At the tail of a disinfection robot, this part holds the battery isolator, the charge socket and two brake-release knobs on the frame, so that they stay wired when the outer skirt slides off. Measure from the centreline and the underside of the 3 mm steel deck, whose rear edge is straight for 165 mm each side: isolator 30 to the left, seen from behind the robot, and 24.4 down, socket 96 across on the same side and 24.4 down, knobs 143 to each side and 33.4 down. All are 22 mm fittings, for 22.5 mm holes with a 3.2 mm key recess at the top. A service opening below reaches 116 mm each side and up to 48.4 mm under the deck; the skirt's inner face lies 3.3 mm behind the deck's edge. A knob may be pulled with 100 N. Floors are mopped. We need 20 a year.

The fittings must belong to the frame, so I hang a flat plate from the deck's rear edge and weld it there. It is 3.04 mm mild steel S235, laser cut and powder coated with the frame. At 326 mm wide it stays on the straight part of the edge.

The lower edge follows the fittings. In the middle it stops 43.4 mm below the deck, 5 mm above the service opening. The knobs' holes reach 44.7 mm down, so a straight edge would cut into them. Each end therefore drops another 10 mm as an ear, whose sloping edge stays clear of the opening and which leaves 8.7 mm under the hole.

A 100 N pull acts 33.4 mm below the weld. If only the 40 mm ear width resists it, 3,340 N mm over 62 mm³ gives 54 MPa, well under the 235 MPa yield. The laser cuts the key recesses with the holes, so the fittings can't turn.

CAD program (CadQuery, mm):

```python
"""Rear panel. Carries isolator, charge socket and release knobs on the frame, so that they are wired before the skirt goes on, and stay when it comes off.
z counts up from the floor, so the deck's underside lies at z = 203.4. x = 0 is the centreline, with +x to the left as seen from behind; y = 0 is the rear face."""

import cadquery as cq

T_DECK = 3.04
PANEL_HOLE = 22.5
PANEL_KEY = 3.2
SIDES = (-1, 1)
RAIL_H = 25.4
RAIL_Z = 178
DECK_Z = RAIL_Z + RAIL_H
PANEL_W = 326
PANEL_LOW = 160
PANEL_EAR = (40, 10)
PANEL_Z, ISOLATOR_X, CHARGE_X, RELEASE_X, RELEASE_Z = 179, 30, 96, 143, 170
PANEL_FITTINGS = [(CHARGE_X, PANEL_Z), (ISOLATOR_X, PANEL_Z), *[(s * RELEASE_X, RELEASE_Z) for s in SIDES]]


def shifted(points, at):
    return [(x + at[0], y + at[1]) for x, y in points]


def panel_holes(body, points):
    """Holes for 22 mm fittings, each with the recess that keeps its fitting from turning."""
    return (
        body.pushPoints(points)
        .circle(PANEL_HOLE / 2)
        .cutThruAll()
        .pushPoints(shifted(points, (0, PANEL_HOLE / 2)))
        .circle(PANEL_KEY / 2)
        .cutThruAll()
    )


half, (ear, drop) = PANEL_W / 2, PANEL_EAR
right = [(half - ear - drop, PANEL_LOW), (half - ear, PANEL_LOW - drop), (half, PANEL_LOW - drop), (half, DECK_Z)]
outline = [*right, *[(-x, z) for x, z in reversed(right)]]
face = cq.Sketch().polygon([*outline, outline[0]]).vertices("not >Y").fillet(3)
panel = cq.Workplane("XZ").placeSketch(face).extrude(T_DECK)
panel = panel_holes(panel, PANEL_FITTINGS)

result = panel
```
